- Finger button that sinks a lock pin and frees a server rail from its rack post.
- Datum: the centre of its pocket, level with the housing's raised front face. Pocket 18.3 × 10.5; its floor lies 3.6 below that face, and the land round it 0.7 below.
- The pin's axis is at x +2. Its 2.5 mm knurled stub ends 0.6 below the face; the shoulder under the stub is 3.5 below.
- The pin slides in a 4.6 bore that opens in the pocket's floor. It must sink at least 1.6.
- A moving member passes 0.3 above the face.
- Finger force about 9 N. The button must stay on the pin, and be easy to spot.
- 200,000 a year.

Only 0.3 is free above the face, so the button's top lies level with it, 0.7 proud of the land round the pocket. It has at least 0.15 of play all round. It is moulded in green acetal, which slides in the zinc pocket without grease.

The plate is 1.4 thick. With the floor 3.6 down, that leaves 2.2 of travel, 0.6 more than the pin needs.

A thin plate alone would hold little of the stub, so a 4.4 hub runs down to the pin's shoulder, 3.5 below the top. It is slimmer than the bore and follows the pin into it when pressed. The hole is 2.42 for a 2.5 stub, a press fit that the knurl bites into.

A recess 6.5 × 4 and 0.5 deep gives the fingertip its place, almost over the pin, so the button is not pushed down at one end.

The part in CadQuery (millimetres):

```python
"""Button. Its hub is pressed on the lock pin's knurled stub, and follows the pin down its bore.

The pocket's centre is at x 22.5, y 14.3 here; z = 0 is level with the housing's raised face.
"""

import cadquery as cq

BUTTON = (13.5, 31.5, 9.2, 19.4)
BUTTON_T = 1.4
RECESS_X = 23
LOCK_AT = (24.5, 14.3)
LOCK_D = 4.5
STUB_D = 2.5
HUB_L = 3.5


def patch(x0, x1, y0, y1, r, depth):
    """A rounded rectangle between its edges, extruded down from z = 0."""
    return (
        cq.Workplane("XY")
        .moveTo((x0 + x1) / 2, (y0 + y1) / 2)
        .rect(abs(x1 - x0), abs(y1 - y0))
        .extrude(-depth)
        .edges("|Z")
        .fillet(r)
    )


recess = patch(
    RECESS_X - 6.5 / 2, RECESS_X + 6.5 / 2, LOCK_AT[1] - 4 / 2, LOCK_AT[1] + 4 / 2, 0.5, 0.5
)
hub = cq.Workplane("XY").moveTo(*LOCK_AT).circle((LOCK_D - 0.1) / 2).extrude(-HUB_L)
bore = cq.Workplane("XY").moveTo(*LOCK_AT).circle((STUB_D - 0.08) / 2).extrude(-HUB_L)

result = patch(*BUTTON, 1, BUTTON_T).union(hub).cut(recess).cut(bore)
```
